Above the top wall panel in each of an air shower's two cabinets, a rail must close the 90 mm up to the cabinet's top, join the two door posts and hold the roof. Measured from the upper edge of the panel's opening, at the chamber face and mid-depth, the posts' side faces are at ±390 mm and their own panel seats reach in to ±362 mm; the roof's M6 screws come from the chamber side at ±110 and ±330 mm, 48 mm up, M25 cable bushes at ±220 mm, 49 mm up, and the top's flange hangs down to 65 mm. The panel's 10 mm foam tape seats 16 mm back, and two hooks on the panel at ±330 mm, whose tips end 18 mm below the edge, must catch by 10 mm; the roof weighs about 20 kg on eight screws, and 400 rails are needed a year.

This rail is wall, panel seat and roof support in one, so I fold it from a single 1.2 mm DC01 sheet. A 90 mm face fills the gap to the cabinet's top. Its lower edge turns back 16 mm and then down 28 mm, which gives the foam tape its seat and lets the hooks catch by 28 − 18 = 10 mm.

That lower flange is 724 mm long and ends where the posts' seats begin, so the tape's seat runs on round the corner. A tab at each end laps the post for spot welding. It stops at 64 mm, 1 mm below the top's flange.

Four Ø8.7 holes take pressed-in M6 nuts, so the roof can be screwed on from the chamber side with nobody holding a nut behind. Each screw carries about 20 × 9.81 / 8 = 25 N. Two Ø25.5 holes pass the cable bushes. The rail is powder coated with the cabinet.

The model, in CadQuery:

```python
"""Head rail."""

import cadquery as cq

HEIGHT = 2100
T = 1.2
FLANGE = 25
CLINCH_HOLE = {5: 6.4, 6: 8.7}
ROOF_BOLT_Y, ROOF_BOLT_Z = (-330, -110, 110, 330), 2058
WAY_Y, WAY_Z, WAY_HOLE = 220, 2059, 25.5  # cable bushes: mains through one, 24 V through the other
SHELL_R = 3
OPENING_Y, REBATE_U, REBATE_W = 390, 16, 28  # the panels lie flush in a rebate
SERVICE_Z = (1680, 2010)

top = HEIGHT - SERVICE_Z[1]
lap = REBATE_U - SHELL_R
wall_y = OPENING_Y - 2 * T  # the bends to the end tabs start here

# folded section, inside bend radius T
rail = (
    cq.Workplane("XZ")
    .moveTo(0, top)
    .lineTo(0, 2 * T)
    .tangentArcPoint((2 * T, 0), relative=False)
    .lineTo(REBATE_U - T, 0)
    .tangentArcPoint((REBATE_U, -T), relative=False)
    .lineTo(REBATE_U, -REBATE_W)
    .lineTo(REBATE_U + T, -REBATE_W)
    .lineTo(REBATE_U + T, -T)
    .tangentArcPoint((REBATE_U - T, T), relative=False)
    .lineTo(2 * T, T)
    .tangentArcPoint((T, 2 * T), relative=False)
    .lineTo(T, top)
    .close()
    .extrude(wall_y, both=True)
)

# the rebate flange ends at those of the posts
rail = rail.cut(
    cq.Workplane("XY")
    .pushPoints([(REBATE_U - T, -OPENING_Y), (REBATE_U - T, OPENING_Y)])
    .box(REBATE_U, 2 * REBATE_W, HEIGHT, centered=(False, True, True))
)

# a tab at each end, spot welded to the door posts
tab = (2 * T, top - FLANGE - 1)
ends = (
    cq.Workplane("XY", origin=(0, 0, tab[0]))
    .moveTo(lap, OPENING_Y)
    .lineTo(2 * T, OPENING_Y)
    .tangentArcPoint((0, wall_y), relative=False)
    .lineTo(0, -wall_y)
    .tangentArcPoint((2 * T, -OPENING_Y), relative=False)
    .lineTo(lap, -OPENING_Y)
    .lineTo(lap, -OPENING_Y + T)
    .lineTo(2 * T, -OPENING_Y + T)
    .tangentArcPoint((T, -wall_y), relative=False)
    .lineTo(T, wall_y)
    .tangentArcPoint((2 * T, OPENING_Y - T), relative=False)
    .lineTo(lap, OPENING_Y - T)
    .close()
    .extrude(tab[1] - tab[0])
)
rail = rail.union(ends)

z = ROOF_BOLT_Z - SERVICE_Z[1]
bolt_holes = (
    cq.Workplane("YZ")
    .pushPoints([(y, z) for y in ROOF_BOLT_Y])
    .circle(CLINCH_HOLE[6] / 2)
    .extrude(T, both=True)
)
way_holes = (
    cq.Workplane("YZ")
    .pushPoints([(s * WAY_Y, WAY_Z - SERVICE_Z[1]) for s in (-1, 1)])
    .circle(WAY_HOLE / 2)
    .extrude(T, both=True)
)

result = rail.cut(bolt_holes).cut(way_holes)
```
